One finger of a robot gripper is fixed; this is the other, which swings. Use its pivot axis as datum, x toward the tip, y across.

A servo turns it through two 19.2 mm discs facing outward at y = ±18.5, each with four M3 holes on a 14 mm circle. Only the disc at y = +18.5 drives, with up to 2.9 N m, and an M3 screw in its centre holds it to the servo's shaft; the other idles. The servo stands upright, its tail down. Its nose reaches 10.2 mm above the axis and is 24.7 mm wide along x and 32 mm along y, with the corners that the jaw passes rounded to 3 mm, and the jaw swings 110° round it. Beside the discs, the palm leaves a 10.5 mm radius for the jaw's hubs.

The fixed fingertip's gripping face runs from 71.5 to 78.5 mm ahead of the pivot, 28 mm below it, and is about 10 mm wide. The jaw meets it when turned 12.4° down. It must hold a 200 g object between the tips. Indoor use, up to 35 °C. Quantity: 1,000 a year.

Because just one disc drives, the torque enters through one cheek and has to cross to the finger. A bridge 6 mm thick joins the two cheeks ahead of the servo's nose, and the finger's flanks blend into it.

The cheeks are 4.5 mm thick with a 10 mm radius, which fits the palm's openings. Each screw clamps 3 mm of plastic, and rims centre the discs.

The finger ends 82 mm from the pivot. Turned down, it touches the fixed tip 76 mm ahead of the pivot, where stall torque gives 2.9 / 0.076 = 38 N. It tapers to about 12 mm wide, then rounds off to match the tip it meets. The gripping face steps from 7.5 to 11.1 mm below the axis, so the tips touch first and small objects are held at the end.

I print it in PLA on its back. The layers run along the finger and the steps face up. Beyond x = 60 the finger's back rises from the bed at only about 23°, so the tip needs support under it. Extra walls fill the cheeks and the bridge solid.

The part in CadQuery (millimetres):

```python
"""Moving jaw."""

import math
import cadquery as cq

HORN_D = 19.2
HORN_FACE = 18.5
HORN_CIRCLE = 14
HORN_HOLES = [
    (HORN_CIRCLE / 2 * math.cos(math.radians(a)), HORN_CIRCLE / 2 * math.sin(math.radians(a)))
    for a in (45, 135, 225, 315)
]
PUSH = 0.1
LEAD_IN = 0.6
M3_CLEAR, M3_HEAD, M3_GRIP, KEY_HOLE = 3.2, 6, 3, 3.4
PIN_HOLE = 1.6  # small holes, whose printed walls stiffen the infill round them
THROUGH = 80
RIM_BORE, RIM_R, RIM_HIGH = HORN_D / 2 + PUSH, 11.8, 1.5
RIM = [(RIM_BORE, -2), (RIM_BORE, RIM_HIGH - 0.4), (RIM_BORE + 0.4, RIM_HIGH), (RIM_R - 0.8, RIM_HIGH), (RIM_R, RIM_HIGH - 0.8), (RIM_R, -2)]
JAW_RIM_ARC = 100
HEEL_SLOPE = (2, 17)
FINGER_BLEND, FINGER_TOP = 3, 34
TIP_LONG, TIP_LAND, TIP_DROP, TIP_ROUND, TIP_ANGLES = 7, 2.4, 1.3, 3, (0, 20, 38, 53, 65, 75, 83)
JAW_R, JAW_HALF, JAW_EDGE, JAW_BRIDGE = 10, 23, 1, (16, 22)
JAW_CORNER, JAW_ROOT, JAW_BACK = 4, 2.5, 8.5
JAW_ROWS = [(19, 17, 17, 8.3, 2.5), (25, 11, 11, 8, 2.5), (60, 7.5, 7.5, 5, 2.5), (82, 5.2, 5.2, -6.5, 2.5)]
JAW_STEPS = [(JAW_BRIDGE[0], -7.5), (60, -9.3), (70, -11.1)]
JAW_PINS = [(30 + 9.3 * k, 3 - 1.1 * k) for k in range(4)]


def mirrored(half):
    """The corners of a whole outline from those on its +y side."""
    return half + [(x, -y) for x, y in reversed(half) if y]


def finger_section(x, half, wide, deep, corner):
    """Across a finger: a back with round edges, and flanks that swell from half to wide on their way toward its gripping side."""
    neck, shoulder = (corner - deep + rise for rise in HEEL_SLOPE)
    middle = (neck + shoulder) / 2
    return (
        cq.Workplane(cq.Plane(origin=(x, 0, 0), xDir=(0, -1, 0), normal=(1, 0, 0)))
        .moveTo(corner - half, -deep)
        .lineTo(half - corner, -deep)
        .tangentArcPoint((corner, corner))
        .lineTo(half, neck)
        .bezier([(half, neck), (half, middle), (wide, middle), (wide, shoulder)])
        .lineTo(wide, FINGER_TOP)
        .lineTo(-wide, FINGER_TOP)
        .lineTo(-wide, shoulder)
        .bezier([(-wide, shoulder), (-wide, middle), (-half, middle), (-half, neck)])
        .lineTo(-half, corner - deep)
        .tangentArcPoint((corner, -corner))
        .close()
        .val()
    )


def blended(rows, x):
    """A finger's sizes at x: straight from row to row, with each knee eased over the blend's length."""
    def straight(x):
        a, b = next((pair for pair in zip(rows, rows[1:]) if x <= pair[1][0]), rows[-2:])
        return [u + (v - u) * (x - a[0]) / (b[0] - a[0]) for u, v in zip(a[1:], b[1:])]
    return [sum(sizes) / 7 for sizes in zip(*(straight(x + FINGER_BLEND * k / 3) for k in range(-3, 4)))]


def make_finger(rows, steps):
    """A finger lofted through its rows to a round tip; its gripping face, toward -z, rises by steps."""
    root, tip, grip = rows[0][0], rows[-1][0], steps[-1][1]
    neck, land = tip - TIP_LONG, TIP_LAND + grip
    count = round((neck - root) / FINGER_BLEND)
    stations = [(root + (neck - root) * k / count, 1) for k in range(count)]
    stations += [(neck + TIP_LONG * math.sin(math.radians(a)), math.cos(math.radians(a))) for a in TIP_ANGLES]
    sections = []
    for x, full in stations:
        half, wide, deep, corner = blended(rows, x)
        sections.append(finger_section(x, half * full, wide * full, land + (deep - land) * full, corner * full))
    face = [(steps[0][0], -THROUGH), steps[0]]
    for x, z in steps[1:]:
        face += [(x, face[-1][1]), (x, z)]
    face += [(tip - TIP_DROP, grip), (tip + TIP_DROP, grip + 2 * TIP_DROP), (tip + TIP_DROP, -THROUGH)]
    below = (
        cq.Workplane("XZ", origin=(0, THROUGH, 0))
        .polyline(face)
        .close()
        .extrude(2 * THROUGH)
        .edges(cq.selectors.NearestToPointSelector((tip - TIP_DROP, 0, grip)))
        .fillet(TIP_ROUND)
    )
    return cq.Workplane(obj=cq.Solid.makeLoft(sections)).cut(below)


bridge = (
    cq.Workplane("XZ", origin=(0, JAW_HALF, 0))
    .polyline(mirrored([(0, JAW_R), (JAW_BRIDGE[1], JAW_BACK)]))
    .close()
    .extrude(2 * JAW_HALF)
)
jaw = (
    cq.Workplane("XZ", origin=(0, JAW_HALF, 0))
    .circle(JAW_R)
    .extrude(2 * JAW_HALF)
    .union(bridge)
    .edges("|Z")
    .fillet(JAW_CORNER)
    .edges("%CIRCLE")
    .chamfer(JAW_EDGE)
)

# The gap between two round cheeks, with a lead-in for the horns at their ends.
gap = (
    cq.Workplane("XY", origin=(0, 0, -THROUGH))
    .polyline(mirrored([(-JAW_R - 1, HORN_FACE + 2 * LEAD_IN), (-JAW_R + 1, HORN_FACE), (JAW_BRIDGE[0], HORN_FACE)]))
    .close()
    .extrude(2 * THROUGH)
    .edges("|Z and >X")
    .fillet(JAW_ROOT)
)
jaw = jaw.cut(gap)

# A rim for each horn: the link slides on until the horns stop in them, centred under its screw holes.
rim = (
    cq.Workplane("XY")
    .polyline([(r, HORN_FACE - high) for r, high in RIM])
    .close()
    .revolve(JAW_RIM_ARC, (0, 0, 0), (0, 1, 0))
    .rotate((0, 0, 0), (0, 1, 0), -JAW_RIM_ARC / 2)
)
jaw = jaw.union(rim).union(rim.mirror("XZ"))

# Counterbored M3 holes on the horn's circle, and a sight hole over its centre screw, too small to let that screw out.
jaw = jaw.cut(cq.Workplane("XZ", origin=(0, HORN_FACE, 0)).circle(KEY_HOLE / 2).extrude(HORN_FACE - JAW_HALF))
for face in (1, -1):
    screws = (
        cq.Workplane("XZ", origin=(0, face * HORN_FACE, 0))
        .pushPoints(HORN_HOLES)
        .circle(M3_CLEAR / 2)
        .extrude(-face * M3_GRIP)
    )
    heads = (
        cq.Workplane("XZ", origin=(0, face * (HORN_FACE + M3_GRIP), 0))
        .pushPoints(HORN_HOLES)
        .circle(M3_HEAD / 2)
        .extrude(-face * (JAW_HALF - HORN_FACE - M3_GRIP))
    )
    jaw = jaw.cut(screws).cut(heads)

jaw = jaw.union(make_finger(JAW_ROWS, JAW_STEPS))  # its flanks blend into the bridge, which carries the servo's torque to them
pins = (
    cq.Workplane("XZ", origin=(0, THROUGH, 0))
    .pushPoints(JAW_PINS)
    .circle(PIN_HOLE / 2)
    .extrude(2 * THROUGH)
)

result = jaw.cut(pins)
```
